Design the panel that closes the front or rear end of a robot's body, to keep hands and loose leads away from the battery inside.

- The opening between the four surrounding bars is 270 mm wide and 230 mm high.
- Each bar has a 6.2 mm wide slot facing the opening, with about 5.9 mm of usable depth. Rubber gaskets that fill the slot behind the panel are made for a 1.5 mm sheet.
- Cable ties 3.6 mm wide and 1 mm thick go round the bars, close against them: one at the middle of the top bar, and two on each side bar, 55 mm below and 65 mm above the panel's middle.
- It carries no load beyond knocks, and sits indoors.
- Two a year; one drawing should serve both ends.

The gasket fixes the sheet at 1.5 mm. I choose ABS, which takes a knock without shattering and insulates beside the battery. It is cut flat on a router, which needs no special tool for two pieces; a laser would melt the edges, could set the sheet alight and would drive off fumes with hydrogen cyanide. A 2 mm cutter rounds the ends of the slits, but they stay 4.7 mm long across the tie's 1 mm thickness, so the 3.6 mm wide tie still passes.

The panel measures 279 x 239 mm, so each edge goes 4.5 mm into its slot. That leaves over a millimetre before the slot's floor, so the bars can be drawn together without pinching the sheet.

Five slits of 5 x 2 mm lie next to the bars, where the ties pass. They are 1.4 mm longer than the tie is wide and 1 mm wider than it is thick. The side slits are cut at both edges, so the panel has no left or right hand, and the same piece fits either end even where some ties aren't used.

The part in FreeCAD (millimetres):

```python
"""End panel."""

import FreeCAD as App
import Part
from FreeCAD import Vector

SIDES = (-1, 1)
BAR = 20
BOX_W = 310
BOX_H = 270
BOX_Z = 170
CROSS_RAIL_L = BOX_W - 2 * BAR
PANEL_T, PANEL_IN = 1.5, 4.5  # the panels' edges lie in the slots
PANEL_H = BOX_H - 2 * BAR + 2 * PANEL_IN
TIE_W, TIE_T = 3.6, 1  # cable ties
UPRIGHT_TIE_Z = (250, 370)
TIE_SLIT = (TIE_W + 1.4, TIE_T + 1)
opening = CROSS_RAIL_L
top_ties = [0]
floor_ties = []
tied_ends = SIDES


def plate(width, height, x=0, y=0):
    return Part.makeBox(width, height, PANEL_T, Vector(x - width / 2, y - height / 2, 0))


middle = BOX_Z + BOX_H / 2
sheet = plate(opening + 2 * PANEL_IN, PANEL_H)
slits = []
for level, ties in ((1, top_ties), (-1, floor_ties)):
    for x in ties:
        slits.append(plate(*TIE_SLIT, x, level * (BOX_H / 2 - BAR - TIE_T / 2)))
for end in tied_ends:
    for z in UPRIGHT_TIE_Z:
        slits.append(plate(*TIE_SLIT[::-1], end * (opening - TIE_T) / 2, z - middle))

result = sheet.cut(slits)
Part.show(result)
```
